- Keeps the lower corner of an underwater crawler from scraping along a pool's steel wall.
- It turns freely on an upright pin, 13.84 mm across, between a foot below and a 32 mm head above. The gap between them is 10.9 mm.
- Datum: the pin's axis. The machine's corner housing stands 24 mm inboard of it. The machine's next widest edge lies 2 mm inboard, and the foot reaches 14 mm outboard.
- The roller must touch the wall before any of these.
- Load: a glancing push of up to 80 N while the machine drives along at 0.2 m/s.
- Under water, without grease. It must not scratch the wall.
- 48 a year.

This roller needs to be softer than the wall and slide on a steel pin in water. Acetal does both, so it needs no separate bush. It is turned from rod in two chuckings.

The outside diameter is 42 mm. That puts the rim 21 mm outboard of the pin, 5 mm beyond the pin's head, 7 mm beyond the foot and 23 mm beyond the machine's next edge. Inboard, it still clears the housing by 3 mm.

The bore is 14 mm, a play of 0.16 mm on the pin, so fine grit can rinse through. At 10.5 mm thick the roller has 0.4 mm of end play. Both rims have 2 mm chamfers, and 0.5 mm chamfers at the bore help it onto the pin.

CAD program (build123d, mm):

```python
"""Guide roller."""

from build123d import *

LEAD_IN = 0.5
GUIDE_D = 42
GUIDE_T = 10.5
GUIDE_BORE = 14


def half_section(*corners):
    """Half a turned piece's section from (radius, z) corners; a third number chamfers that corner."""
    points = []
    for before, corner, after in zip((corners[-1], *corners), corners, (*corners[1:], corners[0])):
        if len(corner) == 2:
            points.append(corner)
        else:
            here = Vector(corner[:2])
            points += [tuple(here + (Vector(other[:2]) - here).normalized() * corner[2])[:2] for other in (before, after)]
    with BuildSketch(Plane.XZ) as section:
        Polygon(*points, align=None)
    return section.sketch


with BuildPart() as roller:
    revolve(half_section((GUIDE_BORE / 2, 0, LEAD_IN), (GUIDE_D / 2, 0, 2), (GUIDE_D / 2, GUIDE_T, 2), (GUIDE_BORE / 2, GUIDE_T, LEAD_IN)), Axis.Z)

result = roller.part
```
